Under the toe of each foot of a toy robot, two free rollers carry the front. They share this axle and turn with it. All positions are from the foot's middle plane, the same on both sides.

- Rollers: plastic, 14 mm across, from 9 to 13 mm out, with a bore of 1.97 mm. They must stay put on the axle, sideways and in rotation.
- Foot: a plastic hole of 2.2 mm on each side, from 13.4 mm out to a blind end at 17.8 mm. The axle turns in these.
- Load: when a child leans on the toy, up to 25 N on the two rollers together.
- About 300 rpm at full speed, on household floors, with some dust and damp.
- We need 200,000 a year.

The rollers need a stop on their inner side, so a plain pin won't do. The axle has a 3 mm body between shoulders 9 mm out, and 2 mm ends. Each roller is pressed on until it meets its shoulder. The ends are drawn plain; a knurl raised under each roller afterwards gives the grip against turning.

Turning would cut the steps from bar, with waste and cycle time on every piece. At 200,000 a year, heading from wire is the cheaper way, and C10C is made for it. Nickel keeps off rust.

Each roller carries 12.5 N at 11 mm and the bearing's middle is at 15.5 mm, so the 2 mm section at the shoulder sees 12.5 × 4.5 / 0.785 = 72 MPa, which is little for steel. The length is 35 mm, which leaves 0.3 mm at each blind end. Small chamfers on the tips help them into rollers and foot.

The model, in build123d:

```python
"""Idler axle."""

import math
from build123d import *

PIN_D, POINT = 2, 0.2  # the axle's ends, and their chamfers


def loop(outline, z=0, r=0):
    """A closed wire at height z, its corners rounded by r as far as the sides allow."""
    points = [Vector(p[0], p[1], z) for p in outline]
    if not r:
        return Wire.make_polygon(points)
    arcs = []
    for a, p, b in zip(points[-1:] + points, points, points[1:] + points[:1]):
        u, v = (a - p).normalized(), (b - p).normalized()
        half = math.acos(u.dot(v)) / 2
        reach = min(r / math.tan(half), 0.47 * (a - p).length, 0.47 * (b - p).length)
        arcs.append((p + u * reach, p + (u + v).normalized() * (reach * (1 - math.sin(half)) / math.cos(half)), p + v * reach))
    return Wire([e for arc, after in zip(arcs, arcs[1:] + arcs[:1])
                 for e in (Edge.make_three_point_arc(*arc), Edge.make_line(arc[2], after[0]))])


def turned(profile, at=(0, 0), r=0):
    """A profile of (radius, z) revolved about an axis along Z."""
    return Solid.revolve(Plane.XZ * Face(loop(profile, r=r)), 360, Axis.Z).moved(Pos(*at))


IDLER_SPAN = (9, 13)
IDLER_AXLE_LENGTH = 35
AXLE_SEAT_D = 3


def axle_profile(length, middle):
    """Radius and height along an axle with two pointed ends; Z = 0 is its middle."""
    end = [(PIN_D / 2, length / 2 - POINT), (PIN_D / 2 - POINT, length / 2), (0, length / 2)]
    return [(r, -z) for r, z in reversed(end)] + middle + end


def idler_axle_profile():
    """Each idler is pressed up to a shoulder."""
    end, body, shoulder = PIN_D / 2, AXLE_SEAT_D / 2, IDLER_SPAN[0]
    return axle_profile(IDLER_AXLE_LENGTH, [(end, -shoulder), (body, -shoulder), (body, shoulder), (end, shoulder)])


with BuildPart() as axle:
    add(turned(idler_axle_profile()))

result = axle.part
```
